Design the moving half of a robot's first-axis end stop. Use the axis, the forward centre line and height above the base's foot.

It sits on a machined pad on the turret, facing forward, 126 mm from the axis. The pad spans 19 to the right and 86 to the left, heights 207 to 232. M8 threads 16 deep can go anywhere in it, as can locating holes.

On the base, diametrically opposite, stands a pin 148 from the axis, top at 201, in a sleeve 28 across that ends at 199. The dog must touch the sleeve 171° from centre each way and otherwise pass over the pin. It takes 16 kN at the drive's peak and perhaps 35 kN in a crash, after which it must still be true. Yearly need: 300.

The contact angle sets the tongue's width. At 148 mm radius, 9° short of half a turn is 23 mm; less 14 for the sleeve leaves 9 each side of centre. So the tongue is 18 wide. It hangs to 186, while the body stays at 205 or above, 4 mm over the pin.

It is 25 mm thick and reaches radius 151, past the contact at 146. With its lower corners rounded to 3 mm, it bears on the sleeve from 189 to 199. At its root the peak gives 16 kN × 11 mm / 1,350 mm³ = 130 MPa. A 35 kN crash gives 285 MPa, against a yield of 345 for S355 this thick. The contact lies 8 mm off the tongue's middle, and the twist adds 35 kN × 8 mm / 1,840 mm³ = 152 MPa of shear. Together that is √(285² + 3 × 152²) = 388 MPa, 43 over the yield, so in S355 the root starts to bend for good in a crash. The dog is therefore made of S690QL, which yields at 690, 1.8 times that stress. This plate comes quenched and tempered, and can still be drilled and reamed. The crash is still to be tested.

Every outline is flat, so it is laser-cut from plate. Four M8 with sunk heads clamp it. Two blind 10 mm dowel holes, 48.5 apart, take the blow, so the screws are not sheared. Both dowels are round, which asks for closely matched hole positions.

CAD program (CadQuery, mm):

```python
"""Stop dog. x runs left from the forward centre line, y is the height above the base's foot, and z runs forward from the pad."""

import math
import cadquery as cq

CLEAR = {8: 9}
JIG_POINT = math.tan(math.radians(31))  # the 118 degree drill before a reamer

STOP_Y, STOP_Z = (-17, 84), 217
STOP_SCREWS = [(x, STOP_Z) for x in (5, 22, 57, 75)]
STOP_DOWELS = [(x, STOP_Z) for x in (-9, 39.5)]  # the dowels are blind
STOP_DOG = [(STOP_Y[0], 229), (STOP_Y[0], 205), (-9, 205), (-9, 186), (9, 186), (9, 205), (STOP_Y[1], 205), (STOP_Y[1], 229)]
STOP_THICK, STOP_SEAT = 25, 16  # plate of S690QL: in S355 the tongue's root would bend for good in a crash

plate = (
    cq.Workplane("XY")
    .polyline(STOP_DOG)
    .close()
    .extrude(STOP_THICK)
    .edges("|Z")
    .fillet(3)
    .faces(">Z")
    .workplane(origin=(0, 0, 0))
    .pushPoints(STOP_SCREWS)
    .cboreHole(CLEAR[8], 14, STOP_THICK - STOP_SEAT)
)

dowel_hole = (
    cq.Workplane("XZ")
    .polyline([(0, 0), (5, 0), (5, 14), (0, 14 + 5 * JIG_POINT)])
    .close()
    .revolve(360, (0, 0, 0), (0, 1, 0))
)
for x, y in STOP_DOWELS:
    plate = plate.cut(dowel_hole.translate((x, y, 0)))

result = plate
```
